- Job: the steel of one half of a pair of office scissors. It shears paper, card and tape against an identical piece turned over about the x axis.
- Datum: pivot centre on the inner face; x runs back to the hand, y to this half's finger loop, z away from the mate. Closing swings the front end toward +y.
- Pivot: a 4.0 mm pin, made to suit the thickness. A spring of 8 mm diameter presses the pair together with 35 to 140 N.
- A plastic handle is moulded round the rear end, behind a line from (15, 7.7) to (28, 0). Its neck leaves room above y = 2.8 and below a line from (15, 8.8) to (32, 14). The nearest corner of the finger opening, an arc of 7 mm radius centred on (54, 13.7), must stay at least 2 mm away.
- Load: 150 N toward -y, up to 80 mm behind the pivot, with the front blocked. The handle mustn't pull off.
- Cut: at least 60 mm, clean to the tip; front end within 90 mm of the pivot.
- Damp hands, tape glue.
- 1,000,000 a year.

The blade must hold an edge, resist damp and anchor a handle, so it is stainless 420, stamped from strip, hardened, then ground. A million a year pays for a progressive die.

It is 1.8 mm thick, with a 4.1 mm hole that turns freely on the pin. The tip lies 75.5 mm ahead, and 67.5 mm of straight edge covers the 60 mm cut. Two wheel passes form it: a 3 mm bevel down to a 0.7 mm land, then a facet 30 degrees from square. Both run out in a curve where the wheel leaves the blade. The blank stands 0.2 mm beyond the finished edge as grinding stock.

The tang ends at x = 47.5 and keeps 3 mm away from the finger opening. A rounded notch in its inner edge lets the plastic lock it. The steel there is 4.9 mm wide: 150 × 54 / (1.8 × 4.9²/6) = about 1,100 MPa, below the 1,400 MPa or so at which it yields.

It is drawn flat, nearly as it works; when free it bows 0.7 mm toward its mate at the tip, which presses the edges together.

The part in CadQuery (millimetres):

```python
"""Blade."""

import math
import cadquery as cq

BLADE_T = 1.8
PIVOT_HOLE = 4.1
TIP_X, TIP_W = -75.5, 1.4
EDGE_STOCK = 0.2  # the blank stands so far beyond the ground edge
BACK = [(TIP_X, -TIP_W / 2, 0.5), (-50, -4.1, 300), (6, -5.9, 1)]
TANG = [(27.5, 6.3, 5), (33, 3.5, 3), (47.5, 3, 1), (47.5, 5.5, 3), (43, 12.6, 2), (33, 12.6, 10), (17, 7.8, 20)]
FRONT = [(5.5, 5.7, 80), (-6, 5.3, 0), (TIP_X, TIP_W / 2 + EDGE_STOCK, 0.5)]
BLANK = BACK + TANG + FRONT
EDGE_ANGLE = 3.6  # of the cutting edge to the centre line
BEVEL_W, LAND = 3, 0.7  # the wide bevel thins the edge to LAND
BEVEL_ANGLE = math.degrees(math.atan((BLADE_T - LAND) / BEVEL_W))
FACET_ANGLE = 60  # the cutting facet, 30 from square
GRINDS = [(61.5, 9, LAND, BEVEL_ANGLE), (67.5, 3, 0, FACET_ANGLE)]


def rounded(corners):
    """A closed outline within the corners, each rounded to its radius."""
    arcs = []
    for before, corner, after in zip(corners[-1:] + corners[:-1], corners, corners[1:] + corners[:1]):
        point, radius = cq.Vector(*corner[:2]), corner[2]
        back = (cq.Vector(*before[:2]) - point).normalized()
        ahead = (cq.Vector(*after[:2]) - point).normalized()
        half = back.getAngle(ahead) / 2
        reach = radius / math.tan(half)
        middle = point + (back + ahead).normalized() * (radius / math.sin(half) - radius)
        arcs.append((point + back * reach, middle, point + ahead * reach, radius))

    first = arcs[-1][2]
    outline = cq.Workplane("XY").moveTo(first.x, first.y)
    for start, middle, end, radius in arcs:
        outline = outline.lineTo(start.x, start.y)
        if radius:
            outline = outline.threePointArc((middle.x, middle.y), (end.x, end.y))
    return outline.close()


def wheel_path(length, radius):
    """The grinding wheel's way: along the cutting edge from beyond the tip, then curving off the blade."""
    middle, end = [
        (length + radius * math.sin(math.radians(a)), radius * (1 - math.cos(math.radians(a)))) for a in (30, 60)
    ]
    return (
        cq.Workplane("XY", origin=(TIP_X, TIP_W / 2, 0))
        .transformed(rotate=(0, 0, EDGE_ANGLE))
        .moveTo(-2, 0)
        .lineTo(length, 0)
        .threePointArc(middle, end)
        .wire()
    )


def make_blade():
    clear, top = 2 * EDGE_STOCK, BLADE_T + EDGE_STOCK
    blade = rounded(BLANK).moveTo(0, 0).circle(PIVOT_HOLE / 2).extrude(BLADE_T)
    for length, radius, z, angle in GRINDS:
        path, slope = wheel_path(length, radius), math.tan(math.radians(angle))
        edge = path.plane
        wheel = (
            cq.Workplane(cq.Plane(origin=edge.toWorldCoords((-2, 0)), xDir=edge.yDir, normal=edge.xDir))
            .polyline([(clear, z - clear * slope), (clear, top), ((z - top) / slope, top)])
            .close()
            .sweep(path)
        )
        blade = blade.cut(wheel)
    return blade


result = make_blade()
```
